A pivot on a robot's column turns in two taper roller bearings, and their outer rings must be held tight on the spacer between them while grease stays in and dirt out. From the column's face, z = 0, the outer ring lies 7.5 mm down in a 110 mm bore, and the rollers' cage needs 106 mm of free bore above it, up to the inner ring's end at z = 0. Six M6 threads, 15 mm deep, lie on 130 mm. The shaft is 75 mm across and takes a 75 × 90 × 8 mm lip seal, and a flange 150 mm across swings past at z = 15, with screw heads that stand out of it to z = 12. Allow for 400 a year.

Clamping comes first. A spigot reaches down to the outer ring and is 0.6 mm longer than the gap, so that the flange stays off the face and the screws press on the ring alone. 0.1 mm would be too little for that. Each of the two outer rings may be up to 0.15 mm under its nominal width, which deepens the gap by up to 0.3 mm, and the flange would then land on the face with the ring loose. The screws also pull 11 mm outside the spigot, and at 9 kN each they tip the flange's rim down by about 0.25 mm. Together that takes up 0.55 mm of the 0.6 mm.

The spigot has to fit between the 110 mm bore and the 106 mm the cage needs, which leaves a wall of 1.95 mm. Six M6 at 9 kN each put 54 kN on 661 mm², or 82 MPa. Steel takes that easily: C45, turned from tube because most of the middle is empty, then blackened.

The flange is 146 mm across and 9.4 mm thick. Its top lies at z = 10, 5 mm clear of the one that swings past and 2 mm clear of the screw heads on that one. The cover's own screw heads lie beneath them, so they are sunk 6.5 mm. Above the cage the bore narrows to 90 mm, and the lip seal is pressed in there, flush with the outside.

CAD program (CadQuery, mm):

```python
"""Bearing cover."""

import cadquery as cq

EDGE = 0.25  # chamfer on turned edges
CLEAR, COUNTERBORE = 6.6, 11  # for M6 screws

TRUNNION_BEARING = (65, 110, 34)
CUP_WIDTH, CAGE_ROOM = 26.5, 106  # the cups are narrower than the cones, whose cages need this bore
CUP_SETBACK = TRUNNION_BEARING[2] - CUP_WIDTH
PROUD = 0.6  # the spigot's excess over its gap: narrow cups take up to 0.3 of it, and the rim tips by 0.25 under the screws
TRUNNION_SEAL, COVER_THICK = (75, 90, 8), 10
TRUNNION_SPACER = (109.9, 98)

spigot, rim = TRUNNION_SPACER[0] / 2, 146 / 2
cage, seal = CAGE_ROOM / 2, TRUNNION_SEAL[1] / 2

# Half section of (radius, height) points
BEARING_COVER = [
    (spigot - EDGE, -CUP_SETBACK),
    (spigot, -CUP_SETBACK + EDGE),
    (spigot, PROUD),
    (rim - EDGE, PROUD),
    (rim, PROUD + EDGE),
    (rim, COVER_THICK - EDGE),
    (rim - EDGE, COVER_THICK),
    (seal + EDGE, COVER_THICK),
    (seal, COVER_THICK - EDGE),
    (seal, 1 + EDGE),
    (seal + EDGE, 1),
    (cage, 1),
    (cage, -CUP_SETBACK + EDGE),
    (cage + EDGE, -CUP_SETBACK),
]

cover = cq.Workplane("XZ").polyline(BEARING_COVER).close().revolve(360, (0, 0), (0, 1))

result = (
    cover.copyWorkplane(cq.Workplane("XY", origin=(0, 0, COVER_THICK)))
    .polarArray(130 / 2, 30, 360, 6)
    .cboreHole(CLEAR, COUNTERBORE, 6.5)
)
```
